- Large wheel in a small spur gear train that slows a 1,300 rpm motor. Two in each actuator, at successive stages: 6,000 a year.
- Driven by: a 12-tooth steel pinion, module 0.8, 20°, profile shift +0.4, its axis 28 mm away.
- Carried by: a second hardened pinion on the same axis, with a plain 8.04 mm shank 4 mm long. The torque passes to it there.
- Room: the stages follow each other every 5.2 mm along the axis, and their wheels overlap.
- Torque: worst at the second stage when the valve jams. 235 N m / (28 × 0.35 × 5.33) = 4.5 N m, with 35% assumed for the worm.
- Runs in grease for the actuator's life, at −20 to 50 °C outside.

The distance of 28 mm and the 12-tooth pinion fix the wheel at 2 × 28 / 0.8 − 12 = 58 teeth, a step of 4.83:1. Its profile shift is −0.4, which cancels the pinion's +0.4 and keeps the distance.

It is 4 mm thick. With 5.2 mm from stage to stage, overlapping wheels pass 1.2 mm apart. In a jam the teeth carry 4.5 N m / 23.2 mm = 194 N.

The wheel has the same outline all the way through, with no hub. Such a shape can be pressed from powder and sintered with its teeth finished, and 6,000 a year pay for the tool. Hobbing each one would take longer.

The teeth are hardened against wear. That shifts the bore a little, so it is honed to 8 mm afterwards. The pinion's shank is 0.04 mm larger, and the press fit carries the torque without a key.

The model, in CadQuery:

```python
"""Cluster gear."""

from math import acos, cos, degrees, pi, radians, sin, tan
import cadquery as cq


def polar(r, angle):
    return (r * cos(radians(angle)), r * sin(radians(angle)))


MODULE = 0.8
WHEEL = 58
SHIFT = 0.4
BACKLASH = 0.06
WHEEL_T = 4
PINION_SEAT_D = 8


def gear_outline(module, teeth, shift=0, backlash=BACKLASH, phase=0):
    """Involute teeth of 20 degrees; a tooth stands on +x, or a gap at phase 0.5."""
    pitch, angle, step = module * teeth / 2, radians(20), 360 / teeth
    base, tip, root = pitch * cos(angle), pitch + module * (1 + shift), pitch - module * (1.25 - shift)
    thick = module * (pi / 2 + 2 * shift * tan(angle)) - backlash
    low = max(base, root)
    flank = [
        (r, degrees(thick / 2 / pitch + tan(angle) - angle - tan(acos(base / r)) + acos(base / r)))
        for r in (low, (low + tip) / 2, tip)
    ]
    (_, foot), (middle, half), (_, land) = flank

    outline = cq.Workplane("XY").moveTo(*polar(root, phase * step - foot))
    for k in range(teeth):
        at = (k + phase) * step
        if k > 0:
            outline = outline.lineTo(*polar(root, at - foot))
        if root < base:
            outline = outline.lineTo(*polar(base, at - foot))
        outline = (
            outline.threePointArc(polar(middle, at - half), polar(tip, at - land))
            .lineTo(*polar(tip, at + land))
            .threePointArc(polar(middle, at + half), polar(low, at + foot))
        )
        if root < base:
            outline = outline.lineTo(*polar(root, at + foot))
    return outline.close()


gear = (
    gear_outline(MODULE, WHEEL, -SHIFT, phase=0.5)
    .extrude(WHEEL_T)
    .faces(">Z")
    .workplane(origin=(0, 0, WHEEL_T))
    .hole(PINION_SEAT_D)
)

result = gear
```
